Both ends of a robot's hollow upper arm need closing, 200 pieces a year, to keep out fingers and solids of 1 mm and more in a dry hall (IP40, which doesn't cover fine dust). The arm's end face is 92 mm high, 164 mm wide at top and bottom and 176 mm across its middle 30 mm, with outer corners rounded to 4 mm; its top and bottom walls are 14 mm thick and its sides 7 to 8 mm. No force acts on the closure beyond knocks in handling, and it should be removable with hand tools.

With no load to carry, a flat plate is enough. It is laser cut from 1.9 mm 5052 sheet, tumbled to take the sharp edge off, and painted. A moulded plug would need a tool for only 200 pieces a year.

The outline repeats the arm's own section, so the edge runs flush with the arm all round. That section is symmetrical both ways. One piece therefore fits either end, and can't be put on upside down.

Four M4 screws sit near the corners, 155 mm apart across and 81 mm apart in height. There they enter the 14 mm top and bottom walls, where a thread has room; the sides would leave only about 1.5 mm of metal beside it. The 4.5 mm holes keep 3.2 mm of sheet to the upper and lower edges.

The part in build123d (millimetres):

```python
"""Arm cap."""

from typing import NamedTuple
from build123d import *

ARM_H = 92
PITCH = {3: 0.5, 4: 0.7, 5: 0.8, 6: 1, 8: 1.25, 10: 1.5, 12: 1, 36: 1.5, 40: 1.5}
CLEAR = {3: 3.4, 4: 4.5, 5: 5.5, 6: 6.6, 8: 9, 10: 11}
COUNTERBORE = {3: 6, 4: 7.5, 5: 9.5, 6: 11, 8: 14}
DOWN = (0, 0, -1)
ARM_CAP_SCREWS = (77.5, 5.5)
ARM_SIDE = [(82, 0, 4), (88, 31), (88, ARM_H - 31), (82, ARM_H, 4)]
CAP_T = 1.9


def corners(a, b):
    return [(a, b), (-a, b), (-a, -b), (a, -b)]


def both_sides(half):
    """A closed outline from its half on the side of positive first coordinate."""
    return half + [(-p[0], *p[1:]) for p in half[::-1]]


def outline(points):
    """A sketch through (u, v) or (u, v, radius) corners."""
    with BuildSketch() as sketch:
        Polygon(*[p[:2] for p in points], align=None)
        for u, v, *radius in points:
            if radius and radius[0]:
                fillet(sketch.vertices().sort_by_distance((u, v, 0))[0], radius[0])
    return sketch.sketch


def prism(sketch, start, end, plane=Plane.XY, mode=Mode.ADD):
    extrude(plane.offset(start) * sketch, amount=end - start, dir=plane.z_dir, mode=mode)


class Holes(NamedTuple):
    """Like holes: their mouths, the way that the drill goes, and their sizes."""
    spots: list
    way: tuple
    d: float
    depth: float
    thread: bool = False
    through: bool = True
    counterbore: tuple = ()
    countersink: float = 0
    flat: bool = False
    ream: bool = False

    @property
    def core(self):
        return round(self.d - (PITCH[self.d] if self.thread else 0.2), 1) if self.thread or self.ream else self.d

    @property
    def drilled(self):
        return self.depth + (0 if self.through else 1.6 * PITCH[self.d] if self.thread else 0.6 * self.ream)

    @property
    def mouths(self):
        return [Plane(spot, z_dir=-Vector(self.way)).location for spot in self.spots]

    @property
    def seats(self):
        """Where the heads of the screws bear."""
        return [mouth * Pos(0, 0, -self.counterbore[1] if self.counterbore else 0) for mouth in self.mouths]


def clearance(size, spots, way, depth, sink=0):
    return Holes(spots, way, CLEAR[size], depth, counterbore=(COUNTERBORE[size], sink) if sink else ())


def drill(*sets):
    top = (Align.CENTER, Align.CENTER, Align.MAX)
    for holes in sets:
        with Locations(*holes.mouths):
            Cylinder(holes.d / 2, holes.depth, align=top, mode=Mode.SUBTRACT)
            if holes.drilled > holes.depth:
                Cylinder(holes.core / 2, holes.drilled, align=top, mode=Mode.SUBTRACT)
            if holes.counterbore:
                Cylinder(holes.counterbore[0] / 2, holes.counterbore[1], align=top, mode=Mode.SUBTRACT)
            if holes.countersink:
                Cone(0, holes.countersink / 2, holes.countersink / 2, align=top, mode=Mode.SUBTRACT)


def level(spots, z):
    return [(p[0], p[1], z) for p in spots]


def cap_spots(screws, height):
    return [(y, height / 2 + z) for y, z in corners(screws[0], height / 2 - screws[1])]


ARM_CAP_HOLES = clearance(4, level(cap_spots(ARM_CAP_SCREWS, ARM_H), CAP_T), DOWN, CAP_T)


def flat_piece(sketch, thickness, *holes):
    with BuildPart() as part:
        prism(sketch, 0, thickness)
        drill(*holes)
    return part.part


result = flat_piece(outline(both_sides(ARM_SIDE)), CAP_T, ARM_CAP_HOLES)
```
